We need the top plate of a drone's centre body, 200 a year. Datum: the centre, x to the right, nose toward -y.

It closes six arm sockets, one every 60 degrees starting on +x. Each has a flange 56 wide, from 58 to 106 out, with M4 threads at 66 and 98 out and 22 to either side, and an M5 bolt at 82 on the arm's axis. M3 pillars stand at (±21, -125) and (±35, 151).

On top go an electronics deck on M3 standoffs at (±69, ±40), a compass puck of 54 diameter at y -147 and a module 53 x 35 at y 130. A data lead needs a 5 mm grommet hole at (0, 82). Six plugs, up to 47 from the centre, are pushed in from above.

At full thrust each socket presses inward with 2 kN. On the centre lines the canopy leaves x ±110 and y -185 to 190.

The plate is a flat ring in compression with many holes, so it is laser cut from 2 mm aluminium and anodised. The metal does not disturb the compass.

Behind each socket lies the plugs' opening, so the six forces turn aside into the ring. Between two sockets it carries 2 kN / (2 sin 30°) = 2 kN, and on an arm's axis 2 kN x cos 30° = 1.73 kN. There it is narrowest at the side arms: 107 - 55 = 52 mm, of which the 5.5 mm hole leaves 46.5 mm. 1.73 kN over 46.5 x 2 mm² is 19 MPa. As a round ring of 81 mm mean radius it also bends there, with 0.089 x 2 kN x 81 mm = 14.4 N m; on a section modulus of 900 mm³ that adds 16 MPa. 6061-T6 yields at 240 MPa, so at 35 MPa 2 mm is ample.

The plugs need a hand opening. A hexagon with its flats toward the arms, 55 from the centre, clears them by 8 mm and still leaves almost 9 mm of metal in front of the first screw holes.

The outline is widest at the side arms, x ±107. It narrows to a tongue at the nose, which ends at y -166 and carries the middle of the puck, and to a tail 88 wide under the rear module. Corners are rounded to 6. Clearance holes of 3.4, 4.5 and 5.5 take the M3, M4 and M5 screws.

CAD program (build123d, mm):

```python
"""Upper plate."""

from build123d import *

SIDES = (1, -1)
QUADRANTS = ((1, 1), (-1, 1), (-1, -1), (1, -1))
CLEAR = {3: 3.4, 4: 4.5, 5: 5.5}  # clearance holes for M3, M4 and M5
ARMS = range(6)
ARM_ANGLE = 60
PLATE_T = 2
ROOT_X = 58
ROOT_L = 48
ROOT_SCREWS = [(side * 22, along) for along in (8, ROOT_L - 8) for side in SIDES]  # across, along
ROOT_BOLT_X = ROOT_X + ROOT_L / 2
UPPER_PLATE = [(16, -166), (30, -134), (38, -104), (80, -80), (107, -30), (107, 30), (80, 80), (44, 110), (44, 160)]  # right half
PLATE_CORNER = 6
HATCH = 55  # centre to the flats of the upper plate's opening
PILLARS = [(side * x, y) for x, y in ((21, -125), (35, 151)) for side in SIDES]
DATA_LEAD = (0, 82)  # the battery's data lead passes the plate here
DECK_SCREWS = [(sx * 69, sy * 40) for sx, sy in QUADRANTS]
LAMP_GROMMET = (5, 3, 8, 1.5, PLATE_T)


def both_halves(right):
    return [*right, *((-x, y) for x, y in reversed(right))]


def on_arms(points):
    """Points (along, across) of one arm, on all six."""
    return [tuple(Vector(p).rotate(Axis.Z, ARM_ANGLE * k))[:2] for k in ARMS for p in points]


def rounded_polygon(points, radius):
    with BuildSketch() as outline:
        with BuildLine():
            Polyline(points, close=True)
        make_face()
        fillet(outline.vertices(), radius)
    return outline.sketch


ROOT_SCREW_PLACES = on_arms([(ROOT_X + along, across) for across, along in ROOT_SCREWS])
ROOT_BOLT_PLACES = on_arms([(ROOT_BOLT_X, 0)])


def holes(points, d):
    with Locations(*points):
        Circle(d / 2, mode=Mode.SUBTRACT)


def hexagon(flats, radius):
    with BuildSketch() as outline:
        RegularPolygon(flats / 2, 6, major_radius=False, rotation=30)
        fillet(outline.vertices(), radius)
    return outline.sketch


with BuildPart() as plate:
    with BuildSketch():
        add(rounded_polygon(both_halves(UPPER_PLATE), PLATE_CORNER))
        add(hexagon(2 * HATCH, PLATE_CORNER), mode=Mode.SUBTRACT)
        holes(ROOT_SCREW_PLACES, CLEAR[4])
        holes(ROOT_BOLT_PLACES, CLEAR[5])
        holes(PILLARS + DECK_SCREWS, CLEAR[3])
        holes([DATA_LEAD], LAMP_GROMMET[0])
    extrude(amount=PLATE_T)

result = plate.part
```
